One lid closes the greased gear case in each foot of a toy robot; 400,000 a year. Datum: the joint plane, which holds the motor's axis, and the axle's centre.

- Axle: 2.5 journal, passes through; the wheel's hub starts 8.5 up.
- Gear shaft: 2.5, 10.2 ahead, ends 7.2 up.
- Gears: 7.9 radius on both. The crown's back is 4.45 up, the axle gear's hub 4.65. The crown's teeth mesh 6.8 to 7.7 ahead of its shaft and are pushed toward the lid.
- Motor: 20.1 across, 15.1 over flats, from 23 to 48 ahead; half lies in the lid. The end cap, its foremost 5, is 1 smaller across and over flats. 6.1 bosses at both ends; a terminal 6.6 up at the front end.
- Ankle pins: 3 mm, 20.5 and 4.5 ahead, 15 above, held by the case; links run 2.7 up.
- Case: takes 2.3 x 8 screws at (28.5 ahead, 11.8 above), (12.5, 11.8) and (6.9 behind, 9.6); 4.2 x 1.2 spigots.
- Foot shell: 3.15 sockets 18.5 ahead (8.35 up) and 14.1 behind, 4.8 below (2.6 up); the rear one is a slot, 0.5 longer toward the front one; 45 N.

This lid is both housing and bearing, so I mould it in acetal: greased steel runs in it directly, and there are no bushes to buy.

The axle turns in a 2.6 hole. The gear shaft only needs steadying, in a blind 2.55 hole. Bosses 5 across stop the gears with 0.15 of end play. The meshing teeth push the crown at one side, which would tilt it, so a 2.4 mm pad backs it just there.

The gear room has an 8.3 radius, 0.4 more than the gears, in a 1.2 wall. The motor lies in a cradle that follows its flats and so can't turn.

The ankle pins pass through 3.4 holes. The case alone locates them, so a small mismatch between the two mouldings doesn't bend them.

Two 3 mm pegs, each with its own shoulder, carry the foot's shell. The screws' heads sit on ears 3 high, which leaves 6.2 of thread for the case: 5 past the joint and 1.2 in its spigots. The gear room's inside corners have a 0.6 radius; the seat of the motor's end cap is square, as the cap is.

The part in CadQuery (millimetres):

```python
"""Gear case lid.

Z rises from the joint plane, -X points ahead and +Y above. The axle's centre lies at X 13.5, Y 11.
"""

import math
import cadquery as cq

RIB_DRAFT = 0.7  # on ribs and bosses, and in bores
SHUT_OFF = 3.0  # of an opening's edge in a side wall, where the cavity's steel shuts on the core's
SINK = 0.5  # a sculpted body starts this far under the parting, and is trimmed there last
FIT = 0.15  # on the diameter, round the case's spigots
CLOSE = 0.1  # on the diameter, in the greased pivots of legs and gears
LEAD_IN = 0.3
HIP_Y, HIP_Z = -7, 96  # the front pivot
LINK_LENGTH, LINK_GAP = 70, 16  # the body's weight lies between the two links, and loads both
FOOT_X = 34
CLEAR = 2.5
SEAT = 3
SPIGOT_D, SPIGOT_H = 4.2, 1.2
TALL = 36  # above every half shell
LINK_X = 24.5
LINK_T = 4
END_PLAY = 0.15
PIN_CLEAR = 3.4  # in the gear case's lid, as ISO 273 medium: the pins are pressed into the case alone
ANKLE_Z = HIP_Z - LINK_LENGTH
LINK_Y = (HIP_Y, HIP_Y + LINK_GAP)
LUG_D = 7
PINION_TIP = 3.5  # radius
CENTRES = 10.2  # the contact ratio is 1.3, and 1.14 with all play taken up
WHEEL_D = 22
AXLE = (13.5, WHEEL_D / 2)
GEAR_SHAFT = (AXLE[0] - CENTRES, AXLE[1])
SHAFT_D, SHAFT_LENGTH = 2.5, 20  # ISO 2338 pin; the axle's journals are as thick
BORE = SHAFT_D + CLOSE
CASE_R, CASE_H, CASE_WALL, CASE_W, CASE_BOSS_D = 9.5, 11.1, 1.2, 2.8, 5  # the case parts at the motor's axis, which lies CASE_W off the foot's seam
CROWN_TIPS, CROWN_TOOTH, CROWN_DISC, CROWN_RING, CROWN_LENGTH = 2.05, 1.2, 1.2, (6.8, 7.7), 4.75  # tips from the motor's axis; contact ratio 1.3 with the end play taken up
PINION_FACE = 4.9
GEAR_FACE = 2
HUB_H = 3
COMPOUND_LENGTH = PINION_FACE + GEAR_FACE + HUB_H
OUTPUT_LENGTH = 4.05
COLLAR_T = 0.9
CROWN_W = CASE_W + CROWN_TIPS + CROWN_TOOTH + CROWN_DISC  # the crown's back
OUTPUT_W = CROWN_W - CROWN_LENGTH - END_PLAY - COMPOUND_LENGTH  # where the second gear and the output gear begin
COLLAR_W = OUTPUT_W + OUTPUT_LENGTH
FIRST_W = COLLAR_W + COLLAR_T + END_PLAY
MOTOR_D = 20.1
MOTOR_FLATS = 15.1
MOTOR_LENGTH = 25
MOTOR_CAP = 5
MOTOR_BOSS_D = 6.1
MOTOR_SHAFT = 9
MOTOR_TABS = 6.6
MOTOR_FACE = GEAR_SHAFT[0] - PINION_TIP - 0.35 - MOTOR_SHAFT
CASE_SCREWS, CASE_EAR_D = ((-15, 22.8), (HIP_Y + LINK_GAP / 2, 22.8), (20.4, 20.6)), 6.4
LUG_H = FOOT_X - LINK_X - LINK_T - END_PLAY
CASE_PEGS, CASE_PEG_D, CASE_PEG_H = {(-5, AXLE[1]): CASE_H, (27.6, 6.2): LUG_H}, 3, 2.8  # before and behind the axle, each with its shoulder; they carry the foot's shells
CASE_TAIL = 1.9  # past the rear peg


def slope(degrees):
    return math.tan(math.radians(degrees))


def post(at, d, h0, h1, draft=RIB_DRAFT):
    """A round boss or hole, d across at h0; a positive draft widens it toward h1."""
    height = abs(h1 - h0)
    cone = cq.Solid.makeCone(d / 2, d / 2 + height * slope(draft), height, cq.Vector(*at, h0), cq.Vector(0, 0, h1 - h0))
    return cq.Workplane(obj=cone)


def block(u0, u1, v0, v1, h0, h1, draft=RIB_DRAFT):
    """A rib or pocket with this outline at h0; a positive draft widens it toward h1."""
    e = abs(h1 - h0) * slope(draft)
    return (
        cq.Workplane("XY", origin=((u0 + u1) / 2, (v0 + v1) / 2, h0))
        .rect(u1 - u0, v1 - v0)
        .workplane(offset=h1 - h0)
        .rect(u1 - u0 + 2 * e, v1 - v0 + 2 * e)
        .loft(ruled=True)
    )


def barrel(v, steps):
    """A solid of revolution that lies in the parting along u, from points (u, radius)."""
    outline = [(steps[0][0], 0), *((u, -r) for u, r in steps), (steps[-1][0], 0)]
    return cq.Workplane("XZ", origin=(0, v, 0)).polyline(outline).close().revolve(360, (0, 0), (1, 0))


def turned(at, *steps):
    """A solid of revolution about Z from points (z, radius)."""
    outline = [(0, steps[0][0]), *((r, z) for z, r in steps), (0, steps[-1][0])]
    return cq.Workplane("XZ", origin=(*at, 0)).polyline(outline).close().revolve(360, (0, 0), (0, 1))


def bore(at, d, mouth, floor):
    """A hole with a lead-in at its mouth."""
    r = d / 2
    return turned(at, (mouth - 0.4, r + LEAD_IN + 0.05), (mouth - 0.05, r + LEAD_IN + 0.05), (mouth + LEAD_IN, r), (floor, r))


def case_h(w):
    """The height in the lid of what lies w from the foot's seam on that side."""
    return w - CASE_W


def case_body(r, nose, h):
    """The gears' room, or the wall round it: square at the motor, and round about the axle."""
    u, v = AXLE
    return (
        cq.Workplane("XY", origin=(0, 0, -SINK))
        .moveTo(nose, v - r)
        .lineTo(u, v - r)
        .threePointArc((u + r, v), (u, v + r))
        .lineTo(nose, v + r)
        .close()
        .extrude(h + SINK, taper=RIB_DRAFT)
    )


def motor_shape(u0, u1, grow, bevel=0.15):
    """The can's section with its flats, as far as a half holds it."""
    r, flats = MOTOR_D / 2 + grow, MOTOR_FLATS / 2 + grow + 0.07
    can = barrel(AXLE[1], ((u0, 2), (u0 + 0.15, r - bevel), (u0 + 0.15 + bevel, r), (u1 - 0.15, r), (u1, 2)))
    return can.intersect(block(u0 - 1, u1 + 1, AXLE[1] - flats, AXLE[1] + flats, -1, 14, -RIB_DRAFT))


def case_outside():
    nose, top, sole = MOTOR_FACE - MOTOR_LENGTH - CASE_WALL - 0.2, AXLE[1] + CASE_R, AXLE[1] - CASE_R
    side, lug, ear, (tail_u, tail_v) = case_h(CASE_H), case_h(LUG_H), SEAT, max(CASE_PEGS)
    outside = case_body(CASE_R, MOTOR_FACE - 1, side)
    for y in LINK_Y:  # ankle lugs
        outside = (
            outside.union(block(y - 1.8, y + 1.8, top - 0.6, ANKLE_Z, lug - 0.4, -1))
            .edges(cq.selectors.BoxSelector((y - 2.5, top - 0.2, 0), (y + 2.5, top + 0.1, lug)))
            .fillet(CASE_WALL / 2)
            .union(post((y, ANKLE_Z), LUG_D, lug, -1))
        )
    outside = (
        outside.union(motor_shape(nose + MOTOR_CAP, MOTOR_FACE + CASE_WALL + 0.2, CASE_WALL))
        .union(block(nose + 0.2, MOTOR_FACE, sole + 0.1, sole + 2.7, -1, side - 0.1, -RIB_DRAFT))  # shuts the sole beside the motor
        .union(motor_shape(nose, nose + MOTOR_CAP + 1, CASE_WALL - 0.5, bevel=0.8))
    )
    for at in CASE_SCREWS:
        outside = outside.union(post(at, CASE_EAR_D, ear, -1))
    for u, v in CASE_SCREWS[:2]:
        outside = outside.union(block(u - 2, u + 2, top - 2, v, ear - 0.1, -1))
    outside = outside.union(block(tail_u - 7.6, tail_u + CASE_TAIL, tail_v - 1.7, tail_v + 1.7, lug, -1))
    for at, face in CASE_PEGS.items():
        r, tip = CASE_PEG_D / 2, case_h(face) + CASE_PEG_H
        outside = outside.union(turned(at, (tip - CASE_PEG_H - 1, r), (tip - LEAD_IN, r), (tip, r - LEAD_IN)))
    under = cq.Workplane("XY", origin=(0, 0, -60)).box(400, 400, 60, centered=(True, True, False))
    return outside.cut(under)


def case_inside():
    nose, side, lug, v = MOTOR_FACE - MOTOR_LENGTH, case_h(CASE_H), case_h(LUG_H), AXLE[1]
    shaft_face, axle_face = (case_h(w + END_PLAY) for w in (CROWN_W, FIRST_W + COMPOUND_LENGTH))
    cradle = (
        motor_shape(nose + MOTOR_CAP - 0.4, MOTOR_FACE + 0.15, 0.05)
        .edges()
        .filter(lambda e: e.Center().x > MOTOR_FACE - 0.1 and e.Center().z > 2)
        .fillet(CASE_WALL / 2)  # the can's edge is rounder
    )
    inside = (
        case_body(CASE_R - CASE_WALL, MOTOR_FACE + CASE_WALL, side - CASE_WALL)
        .cut(post(GEAR_SHAFT, CASE_BOSS_D, shaft_face, TALL))
        .cut(post(AXLE, CASE_BOSS_D, axle_face, TALL))
        .cut(post((GEAR_SHAFT[0] - CROWN_RING[0], v), 2.4, shaft_face, TALL))  # backs the crown where it meshes
        .faces(">Z or <X")  # floor and partition
        .edges("not <Z")
        .fillet(CASE_WALL / 2)
        .union(cradle)
        .union(motor_shape(nose - 0.2, nose + MOTOR_CAP + 1, 0.05 - 0.5))  # the end cap's edge is square, and so is its seat
        .union(barrel(v, ((nose - 2, MOTOR_BOSS_D / 2 + 0.05), (MOTOR_FACE + 2, MOTOR_BOSS_D / 2 + 0.05))))
        .union(block(nose - 2.2, nose + 1, v - 1.3, v + 1.3, MOTOR_TABS + 0.7, -SINK, SHUT_OFF))  # for the terminals
        .union(bore(GEAR_SHAFT, SHAFT_D + CLOSE / 2, shaft_face, case_h(SHAFT_LENGTH / 2) + END_PLAY))
        .union(bore(AXLE, BORE, axle_face, side + 0.1))
    )
    for y in LINK_Y:
        inside = inside.union(post((y, ANKLE_Z), PIN_CLEAR, lug, 0))
    for at in CASE_SCREWS:
        inside = inside.union(bore(at, SPIGOT_D + FIT, 0, SPIGOT_H))
    screws = (
        cq.Workplane("XY", origin=(0, 0, SPIGOT_H - 0.2))
        .pushPoints(CASE_SCREWS)
        .circle(CLEAR / 2)
        .extrude(SEAT + 0.1 - (SPIGOT_H - 0.2))
    )
    return inside.union(screws)


outside = case_outside()
inside = case_inside()

result = outside.cut(inside)
```
